A bingo cage tips each drawn ball, 15 mm across and 1.9 g, beside its turning drum. It drops about 80 mm onto a curved two-wire track. This part fences the curve and carries the track's top.

Datum: the table under the axle's middle; x toward the chute, y along the axle, z up.

- Stands on a 3.5 mm steel rail along y, centred at x 54.5, z 9.75.
- Track: 2.2 mm steel wires at y ±6.5, curving at 78 mm radius from x 55, z 37 to upright at x 120.5, z 114, and ending at z 132. They need a crossbar on their drum side near z 131.
- Two 2.2 mm side wires, centred at y ±13.9, end against its inner faces near x 64.5, z 52.5.
- No gap to the track may pass a ball.
- Moving parts sweep 84 mm round the axle, at z 130.
- Indoor use; 100,000 a year.

The part has to fence both sides of the curve and bridge them at the top, so one hairpin of wire does it all. I use mild steel S235, bent from coil, which welds to the steel rail and track.

The tip stands 121 mm above the rail. Wire of 3 mm is about 3.5 times as stiff as the track's 2.2 mm, so I choose that.

The legs stand at y ±16.5, which puts their inner faces against the side wires and leaves 30 mm clear for the ball. They lean 81 degrees, pass the rail by 4 mm for the weld, and turn outward at a 4 mm knee. From there an 86 mm radius follows the track on its drum side. The gap between them is about 14 mm at its widest, so a ball stays in. Corners of 10 mm radius close the tip and leave its bar straight out to y ±6.5, just where the track's wires lie against it.

CAD program (CadQuery, mm):

```python
"""Chute bow."""

from math import acos, cos, radians, sin, tan
import cadquery as cq

base_d = 4
frame_d = 3.5
bow_d = 3
rail_x = 54.5
bow_y, bow_toe, bow_leg, bow_lean = 16.5, 4, 44, 81
bow_run, bow_run_angle, bow_rise, bow_rise_angle = 45.5, 26, 59.5, 78
bow_knee, bow_curve, bow_tip_bend = 4, 86, 10


def way(angle):
    """The direction in the XZ plane that rises from +x by this angle."""
    return cq.Vector(cos(radians(angle)), 0, sin(radians(angle)))


Y = cq.Vector(0, 1, 0)
bar_z = 1.5 * base_d
rail_z = bar_z + (base_d + frame_d) / 2
bow_foot = cq.Vector(rail_x, 0, rail_z) + way(bow_lean - 90) * ((frame_d + bow_d) / 2)
bow_top = bow_foot + way(bow_lean) * bow_leg
bow_tip = bow_top + way(bow_run_angle) * bow_run + way(bow_rise_angle) * bow_rise


def bent(start, *corners):
    """A wire's centre line from start, through (corner, bend radius) pairs, to the last point."""
    *corners, end = corners
    points = [start, *(c for c, _ in corners), end]
    here = start
    edges = []
    for before, corner, after, (_, radius) in zip(points, points[1:], points[2:], corners):
        into, out = (corner - before).normalized(), (after - corner).normalized()
        back = radius * tan(acos(into.dot(out)) / 2)
        bend = corner - into * back
        if (bend - here).Length > 1e-4:
            edges.append(cq.Edge.makeLine(here, bend))
        here = corner + out * back
        edges.append(cq.Edge.makeTangentArc(bend, into, here))
    edges.append(cq.Edge.makeLine(here, end))
    return cq.Wire.assembleEdges(edges)


def hairpin(start, *corners):
    """A centre line that comes back along its mirror image in the XZ plane."""
    flip = lambda p: cq.Vector(p.x, -p.y, p.z)
    back = [(flip(p), radius) for p, radius in reversed(corners) if p.y]
    return bent(start, *corners, *back, flip(start))


side = Y * bow_y
bow_start = bow_foot - way(bow_lean) * bow_toe + side
path = hairpin(
    bow_start,
    (bow_top + side, bow_knee),
    (bow_top + way(bow_run_angle) * bow_run + side, bow_curve),
    (bow_tip + side, bow_tip_bend),
)

result = (
    cq.Workplane(cq.Plane(origin=bow_start, normal=way(bow_lean)))
    .circle(bow_d / 2)
    .sweep(path, transition="transformed")
)
```
